A tilting welding table hangs in a cradle between two end walls; design the wall at the undriven end. From the tilt axis, two 40 × 80 mm box beams are welded to its inner face, with their centres 133 mm to either side and their tops 75 mm below. On the outer face sits a 180 mm flange with a 100 mm spigot, 6 long, and six M10 screws on a 148 mm circle. Its shaft runs in a self-aligning bearing 72 mm outside the wall and brings up to 2 kN. The spigot must line up with the drive at the far end, 876 mm away. An 800 mm round table turns 38 mm inside the wall. Production is 400 a year.

The bearing aligns itself, so the wall must take the shaft's bending: 2 kN × 82 mm to the plate's middle is 164 N m. Across the bore, 210 mm of plate remain, 19 thick at the seat, and the stress is about 13 MPa. I use 20 mm S235, which also gives the M10 screws nearly two diameters of thread, so no nuts are needed beside the turning table.

The outline is cut by laser. It is 310 mm wide, 2 mm more than the beams on each side for the weld, and runs from the beams' undersides, 155 mm below the axis, to 87 above it. The two upper corners are bevelled by 58 mm.

Welding pulls plates out of true. The 100 mm bore is therefore cut 4 mm small. After welding, a 184 mm seat is faced 1 mm deep and the bore finished in the same setting, in line with the other end. Two 9 mm holes between the beams hold the plate while its edges are broken.

The part in build123d (millimetres):

```python
"""Idle cheek."""

import math
from collections import namedtuple
from build123d import *

STOCK = 3  # on machined faces of castings
SKIM = 1  # is faced off a plate after welding, where a hub or a reducer bears on it
LEAD = 0.5  # lead-in chamfer
EDGE_BREAK = 0.4
PITCH = {3: 0.5, 4: 0.7, 5: 0.8, 6: 1, 8: 1.25, 10: 1.5, 12: 1.75, 16: 2}
TAP_DRILL = {3: 2.5, 4: 3.3, 5: 4.2, 6: 5, 8: 6.8, 10: 8.5, 12: 10.2, 16: 14}
Flat = namedtuple("Flat", "what plane length width stock", defaults=[2 * STOCK])
Bore = namedtuple("Bore", "what plane d depth cored fit", defaults=[0, False])
Pocket = namedtuple("Pocket", "what plane span r0 r1 depth")
Undercut = namedtuple("Undercut", "what plane d rim width")
Slit = namedtuple("Slit", "what plane start end width depth")
Holes = namedtuple("Holes", "what plane points d depth kind fine", defaults=["drill", 0])  # drill, tap, tap through, port, ream, spot; fine: the pitch, if not coarse
PORT_THREAD = 11  # a port is tapped so deep, and its tap drill runs on as the way for air or grease
BoltCircle = namedtuple("BoltCircle", "pcd count screw")


def facing(way, x=0, y=0, z=0):
    """The plane through a point whose normal is +X, -X, +Y, -Y, +Z or -Z."""
    normal = [(way[1] == axis) * int(way[0] + "1") for axis in "XYZ"]
    return Plane((x, y, z), x_dir=(0, 1, 0) if way[1] == "X" else (1, 0, 0), z_dir=normal)


def polar(r, angle):
    return r * math.cos(math.radians(angle)), r * math.sin(math.radians(angle))


def ring(bolts):
    """The places on a bolt circle, half a step off the x axis."""
    return [polar(bolts.pcd / 2, 360 * (k + 0.5) / bolts.count) for k in range(bolts.count)]


def tapped(what, plane, bolts, depth, kind="tap"):
    return Holes(what, plane, ring(bolts), bolts.screw, depth, kind)


CENTRE = [(0, 0)]
Reducer = namedtuple("Reducer", "name ratio od pilot output length flange case_bolts output_bolts bore grams")
CYCLO_80 = Reducer("cycloidal reducer size 80, 153 to 1, 784 N m", 153, 222, 190, 170, 84, (30, 55), BoltCircle(206, 12, 8), BoltCircle(148, 6, 8), 36, 13100)
CHEEK_T = 20
CRADLE_Y = 155
CRADLE_Z = (-155, 87)
CRADLE_BEVEL = 58
TRUNNION = 100
IDLE_BOLTS = BoltCircle(CYCLO_80.output_bolts.pcd, 6, 10)
CHEEK_FACE = facing("+Z", z=CHEEK_T)
CHEEK_BORES = [Bore("hub seat", CHEEK_FACE, 184, SKIM, TRUNNION - 4), Bore("trunnion seat", CHEEK_FACE.offset(-SKIM), TRUNNION, CHEEK_T - SKIM + LEAD, TRUNNION - 4, True)]
CHEEK_JIG = Holes("tooling holes", CHEEK_FACE, [(-70, -125), (70, -125)], 9, CHEEK_T)  # between the beams
IDLE_CHEEK_HOLES = [CHEEK_JIG, tapped("idle flange screws", CHEEK_FACE, IDLE_BOLTS, CHEEK_T, "tap through")]
UP = (Align.CENTER, Align.CENTER, Align.MIN)
CUT = Mode.SUBTRACT


def spin(profile, plane=Plane.XY, mode=Mode.ADD, blends=()):
    """Revolves a profile of (radius, height) about the plane's normal; blends: (corner, radius)."""
    with BuildSketch(Plane(plane.origin, plane.x_dir, -plane.y_dir)) as half:
        Polygon(*profile, align=None)
        for corner, radius in blends:
            fillet(half.vertices().sort_by_distance(Vector(profile[corner]))[0], radius)
    revolve(half.sketch, Axis(plane.origin, plane.z_dir), mode=mode)


def round_bar(d, low, high, plane=Plane.XY, points=CENTRE, mode=Mode.ADD):
    with Locations(plane.offset(low)), Locations(*points):
        Cylinder(d / 2, high - low, align=UP, mode=mode)


def block(length, width, height, plane=Plane.XY, points=CENTRE, radius=0, taper=0, mode=Mode.ADD):
    with BuildSketch(plane) as outline:
        with Locations(*points):
            RectangleRounded(length, width, radius) if radius else Rectangle(length, width)
    extrude(outline.sketch, height, dir=plane.z_dir, taper=taper, mode=mode)


def racetrack(span, r0, r1, plane=Plane.XY):
    """The outline round two circles: r0 at the origin and r1 at x = -span."""
    sine = (r0 - r1) / span
    cosine = math.sqrt(1 - sine ** 2)
    a, b = (-r0 * sine, r0 * cosine), (-span - r1 * sine, r1 * cosine)
    with BuildSketch(plane) as outline:
        with BuildLine():
            ThreePointArc((a[0], -a[1]), (r0, 0), a)
            Line(a, b)
            ThreePointArc(b, (-span - r1, 0), (b[0], -b[1]))
            Line((b[0], -b[1]), (a[0], -a[1]))
        make_face()
    return outline.sketch


def machine(cuts):
    """Takes faces, bores, pockets and holes out of the part that is being built."""
    for cut in cuts:
        if isinstance(cut, Flat):
            block(cut.length, cut.width, cut.stock + STOCK, cut.plane, mode=CUT)
        elif isinstance(cut, Bore):
            r, lead = cut.d / 2, LEAD * cut.fit
            mouth = [(r, -lead), (r + lead, 0)] if lead else [(r, 0)]
            spin([(0, -cut.depth), (r, -cut.depth), *mouth, (0, 0)], cut.plane, CUT)
        elif isinstance(cut, Pocket):
            extrude(racetrack(cut.span, cut.r0, cut.r1, cut.plane), cut.depth, dir=-cut.plane.z_dir, mode=CUT)
        elif isinstance(cut, Undercut):
            spin([(cut.d / 2, 0), (cut.rim / 2, 0), (cut.rim / 2, -cut.width), (cut.d / 2, -cut.width)], cut.plane, CUT)
        elif isinstance(cut, Slit):
            with BuildSketch(cut.plane) as slit:
                SlotCenterPoint((Vector(cut.start) + Vector(cut.end)) / 2, cut.end, cut.width)
            extrude(slit.sketch, cut.depth, dir=-cut.plane.z_dir, mode=CUT)
        elif cut.kind == "port":
            round_bar(cut.d, -PORT_THREAD, 0, cut.plane, cut.points, CUT)
            round_bar(cut.d - cut.fine if cut.fine else TAP_DRILL[cut.d], -cut.depth, 0, cut.plane, cut.points, CUT)
        else:
            round_bar(cut.d, -cut.depth, 0, cut.plane, cut.points, CUT)
            if cut.kind == "tap":
                round_bar(TAP_DRILL[cut.d], -cut.depth - 3 * PITCH[cut.d], 0, cut.plane, cut.points, CUT)


def cut_outline(shape, radius=0, holes=(), slots=(), windows=()):
    """A rectangle (length, width) or polygon with rounded corners; holes: (diameter, places); slots: (length, width, places); windows: (length, width, corner radius, place)."""
    with BuildSketch() as outline:
        Rectangle(*shape) if isinstance(shape, tuple) else Polygon(*shape, align=None)
        if radius:
            fillet(outline.vertices(), radius)
        for d, places in holes:
            with Locations(*places):
                Circle(d / 2, mode=CUT)
        for length, width, places in slots:
            with Locations(*places):
                SlotOverall(length, width, mode=CUT)
        for length, width, corner, place in windows:
            with Locations(place):
                RectangleRounded(length, width, corner, mode=CUT)
    return outline.sketch


def gabled(half, low, high, bevel):
    return [(-half, low), (half, low), (half, high - bevel), (half - bevel, high), (bevel - half, high), (-half, high - bevel)]


def cheek_outline():
    return cut_outline(gabled(CRADLE_Y, *CRADLE_Z, CRADLE_BEVEL), 2, [(CHEEK_BORES[0].cored, CENTRE)])


outline = cheek_outline()
thickness = CHEEK_T
cuts = IDLE_CHEEK_HOLES + CHEEK_BORES
inside = False

with BuildPart() as part:
    extrude(outline, thickness, dir=(0, 0, 1))
    chamfer([edge for face in part.faces().filter_by(Plane.XY) for edge in (face if inside else face.outer_wire()).edges()], EDGE_BREAK)
    machine(cuts)

result = part.part
```
